- Mills soaked rice to batter and keeps it circulating upward through a small chamber.
- Datum: underside of the flat centre, z upward.
- Hub: passes through the centre with a 14.5 mm round that has two flats 13 mm apart; its flange (17.5 mm) and staked collar (16 mm) grip it from both sides.
- Beneath: a fixed sleeve out to radius 12 mm, top at z = −1.4 mm; beyond it a plate at z = −6 mm with inlets centred on radius 19.5 mm.
- Around: baffles from radius 29 mm outward.
- The hub can lift off its drive pin, so the flow should press the part down.
- Drive: 3,000 rpm, 0.4 N·m, clockwise seen from below; tip speed at least 6.5 m/s.
- Wet, washed by hand, 180 °C; food contact.
- 50,000 a year.

A tip speed of 6.5 m/s at 3,000 rpm needs at least 41.4 mm of diameter. I take 48 mm, which gives 7.5 m/s and stays 5 mm inside the baffles.

The part is 1 mm sheet in stainless 420, which can be blanked and formed soft, then hardened to hold an edge. Two equal arms, 10 mm wide, keep it in balance.

- **Arms:** from radius 14 mm, outside the sleeve, they dip 18°. The tips come 3.2 mm lower, toward the inlets, and still clear the plate by 2.7 mm.
- **Edges:** only the leading edges are ground, at 20° and on top. The slope throws batter upward, and the reaction presses the cutter onto its pin.
- **Centre:** a 21 mm disc leaves 3.2 mm of metal round the hole. Its flats take the torque, so the staking only has to hold the sheet in place.

The model, in FreeCAD:

```python
"""Cutter."""

from math import radians, tan
import FreeCAD as App
import Part
from FreeCAD import Vector

CUTTER_D, CUTTER_W, CUTTER_T, CUTTER_HUB_D, BEVEL_ANGLE = 48, 10, 1, 21, 20  # bevelled on top, so that it pumps upward and presses itself onto the pin
DROOP_AT, DROOP, DROOP_R, EDGE_FROM = 14, 18, 2, 1.5  # the arms dip toward the inlets
HUB_SEAT_D = 14.5
HUB_AF = 13


def slope(angle):
    return tan(radians(angle))


def double_d(diameter, across, height):
    round_bar = Part.makeCylinder(diameter / 2, 2 * height, Vector(0, 0, -height))
    flats = Part.makeBox(
        2 * diameter, across, 2 * height, Vector(-diameter, -across / 2, -height)
    )
    return round_bar.common(flats)


def cutter_plan(span):
    hub = Part.makeCylinder(CUTTER_HUB_D / 2, 2 * CUTTER_W, Vector(0, 0, -CUTTER_W))
    arms = Part.makeBox(
        span, CUTTER_W, 2 * CUTTER_W, Vector(-span / 2, -CUTTER_W / 2, -CUTTER_W)
    )
    # only the upright edges have their middle at z = 0
    arms = arms.makeFillet(1, [e for e in arms.Edges if abs(e.CenterOfMass.z) < 0.01])
    plan = arms.fuse(hub).removeSplitter()
    corners = [
        e for e in plan.Edges
        if abs(e.CenterOfMass.z) < 0.01 and abs(e.CenterOfMass.x) < CUTTER_HUB_D / 2
    ]
    return plan.makeFillet(2, corners).cut(double_d(HUB_SEAT_D, HUB_AF, CUTTER_W))


def cutter_sheet(span):
    """A sheet that is bent as the cutter is."""
    end = span / 2
    knee = DROOP_AT + CUTTER_T * slope(DROOP / 2)
    top_end = CUTTER_T - (end - knee) * slope(DROOP)
    bottom_end = -(end - DROOP_AT) * slope(DROOP)
    points = [
        (-end, bottom_end), (-DROOP_AT, 0), (DROOP_AT, 0), (end, bottom_end),
        (end, top_end), (knee, CUTTER_T), (-knee, CUTTER_T), (-end, top_end),
        (-end, bottom_end),
    ]
    profile = Part.makePolygon([Vector(x, -end, z) for x, z in points])
    sheet = Part.Face(profile).extrude(Vector(0, span, 0))
    # only the edges along Y have their middle at y = 0
    outer_bends = [
        e for e in sheet.Edges
        if abs(e.CenterOfMass.y) < 0.01 and e.CenterOfMass.z > CUTTER_T - 0.01
    ]
    sheet = sheet.makeFillet(DROOP_R + CUTTER_T, outer_bends)
    inner_bends = [
        e for e in sheet.Edges
        if abs(e.CenterOfMass.y) < 0.01
        and abs(e.CenterOfMass.z) < 0.1
        and abs(e.CenterOfMass.x) < DROOP_AT + 0.1
    ]
    return sheet.makeFillet(DROOP_R, inner_bends)


edge = CUTTER_W / 2
bevel_profile = Part.makePolygon([
    Vector(EDGE_FROM, edge, 0),
    Vector(EDGE_FROM, edge, 2 * CUTTER_T),
    Vector(EDGE_FROM, edge - 2 * CUTTER_T / slope(BEVEL_ANGLE), 2 * CUTTER_T),
    Vector(EDGE_FROM, edge, 0),
])
bevel = Part.Face(bevel_profile).extrude(Vector(CUTTER_D / 2, 0, 0))
bevel.rotate(Vector(0, 0, 0), Vector(0, 1, 0), DROOP)
bevel.translate(Vector(DROOP_AT, 0, 0))

opposite_bevel = bevel.copy()
opposite_bevel.rotate(Vector(0, 0, 0), Vector(0, 0, 1), 180)

cutter = (
    cutter_sheet(CUTTER_D + 2)
    .common(cutter_plan(CUTTER_D))
    .cut(bevel)
    .cut(opposite_bevel)
    .removeSplitter()
)

result = cutter
Part.show(result)
```
